Belt wheel for a jaw crusher; it also evens out the crushing strokes and balances half of the jaw.
- Drive: 37 kW at 740 rpm, from a five-groove sheave, ISO 4183 section D, 37 mm groove pitch, 355 mm pitch diameter. The crusher's shaft should turn at about 331 rpm.
- Stored energy: at least 10 kJ at that speed.
- Balance: about 10 kg m opposite the shaft's eccentric (half of 1700 kg at 12 mm). The shaft's key lies on the eccentric's side.
- Shaft seat: 130.06 mm diameter; key 32 mm wide, 180 mm long, standing 7 mm proud.
- Along the shaft: 200 mm between a seal ring inboard and a 160 mm end plate, whose 8 mm spigot enters the bore.
- Bolt heads on the bearing housing, within 190 mm of the axis, reach to 5 mm inboard of the hub's end.
- Must come off with a puller.
- Outdoors; 40 a year.

The speed fixes the diameter: 355 × 740 / 331 = 794 mm at the belts' pitch line, which lies 8.1 mm under the rim, so the wheel is 810 mm across. Grey iron suits a heavy, simple wheel. It is sand-cast, and the five grooves are turned into the rim.

The rim is 206 mm wide and keeps about 24 mm of iron under the grooves. Its 127 kg at 374 mm radius store ½ × 127 × 0.374² × 34.7² = 11 kJ.

A block cast on the inboard side of the web, opposite the keyway, gives most of the balance: 37 kg at 243 mm is 9.0 kg m. The web has five 100 mm holes at 60-degree steps; the sixth place, at the block, stays solid and adds 3.4 kg at 222 mm, or 0.8 kg m. A puller hooks into the holes.

The bore is 130 mm, so the hub grips its seat by 0.06 mm, and the 7.4 mm keyway clears the key's top. The hub's wall is 50 mm thick.

CAD program (FreeCAD, mm):

```python
"""Pulley. The flywheel, with belt grooves."""

import FreeCAD as App
import Part
from FreeCAD import Vector
from math import radians, tan

EDGE_R = 7
ROOT_R = 12
COVE_R = 24
WHEEL_BORE = 130
WHEEL_KEY = (32, 18, 180)
WHEEL_KEY_DEPTHS = (11, 7.4)
WHEEL_R = 405
WHEEL_W = 206
RIM_R = 353
WEB = 60
HUB_R, HUB_W, WHEEL_DRAFT, WHEEL_CHAMFER = 115, 200, 4, 2
WEB_HOLES, WEB_HOLE, WEB_CIRCLE, WEB_STEP = 5, 100, 222, 60
WEIGHT_CHORD, WEIGHT = 170, 66  # cast counterweight
GROOVES, GROOVE_PITCH, GROOVE_TOP, GROOVE_DEPTH, GROOVE_ANGLE = 5, 37, 32.6, 28, 38  # ISO 4183, section D: 27 wide at 8.1 under the rim
Z = Vector(0, 0, 1)


def block(xs, ys, zs):
    """A box between pairs of coordinates."""
    return Part.makeBox(xs[1] - xs[0], ys[1] - ys[0], zs[1] - zs[0], Vector(xs[0], ys[0], zs[0]))


def turned(outline):
    """An outline of (radius, z), revolved about z."""
    points = [Vector(r, 0, z) for r, z in outline]
    return Part.Face(Part.makePolygon(points + points[:1])).revolve(Vector(0, 0, 0), Z, 360)


def circles(shape):
    return [e for e in shape.Edges if isinstance(e.Curve, Part.Circle)]


def wheel_casting():
    """Origin in the middle of the hub; the counterweight lies opposite the keyway, and takes the place of the sixth hole."""
    hub, rim = HUB_W / 2, WHEEL_W / 2
    half = [(WHEEL_BORE / 2, hub), (HUB_R, hub), (HUB_R + WHEEL_DRAFT, WEB / 2), (RIM_R - WHEEL_DRAFT, WEB / 2), (RIM_R, rim), (WHEEL_R, rim)]

    bottom = -(WEB / 2 + WEIGHT)
    weight = Part.makeCylinder(RIM_R + ROOT_R, -bottom, Vector(0, 0, bottom))
    weight = weight.common(block((-WHEEL_R, -WEIGHT_CHORD), (-WHEEL_R, WHEEL_R), (bottom - 10, 10)))
    weight = weight.makeFillet(EDGE_R, [e for e in weight.Edges if abs(e.CenterOfMass.x + WEIGHT_CHORD) < 0.01 and abs(e.CenterOfMass.z - bottom) < 0.01])

    wheel = turned([(r, -z) for r, z in half] + half[::-1])
    wheel = wheel.makeFillet(COVE_R, [e for e in circles(wheel) if abs(abs(e.CenterOfMass.z) - WEB / 2) < 0.01])
    hole = Part.makeCylinder(WEB_HOLE / 2, HUB_W, Vector(WEB_CIRCLE, 0, -HUB_W / 2))
    wheel = wheel.cut([hole.rotated(Vector(0, 0, 0), Z, (k - (WEB_HOLES - 1) / 2) * WEB_STEP) for k in range(WEB_HOLES)])
    wheel = wheel.makeFillet(EDGE_R, [e for e in circles(wheel) if abs(e.Curve.Radius - WEB_HOLE / 2) < 0.01])
    return wheel.fuse(weight).removeSplitter()


def make_flywheel():
    wheel = wheel_casting()
    wheel = wheel.makeChamfer(WHEEL_CHAMFER, [e for e in circles(wheel) if round(e.Curve.Radius) in (WHEEL_BORE / 2, WHEEL_R)])
    return wheel.cut(block((0, WHEEL_BORE / 2 + WHEEL_KEY_DEPTHS[1]), (-WHEEL_KEY[0] / 2, WHEEL_KEY[0] / 2), (-HUB_W / 2, HUB_W / 2)))


def belt_grooves():
    """For D-section V-belts (ISO 4183)."""
    top, foot = GROOVE_TOP / 2, GROOVE_TOP / 2 - GROOVE_DEPTH * tan(radians(GROOVE_ANGLE / 2))
    vee = [(WHEEL_R - GROOVE_DEPTH, -foot), (WHEEL_R, -top), (WHEEL_R + 1, -top), (WHEEL_R + 1, top), (WHEEL_R, top), (WHEEL_R - GROOVE_DEPTH, foot)]
    return [[(r, z + (k - (GROOVES - 1) / 2) * GROOVE_PITCH) for r, z in vee] for k in range(GROOVES)]


pulley = make_flywheel().cut([turned(vee) for vee in belt_grooves()])

result = pulley.removeSplitter()
Part.show(result)
```
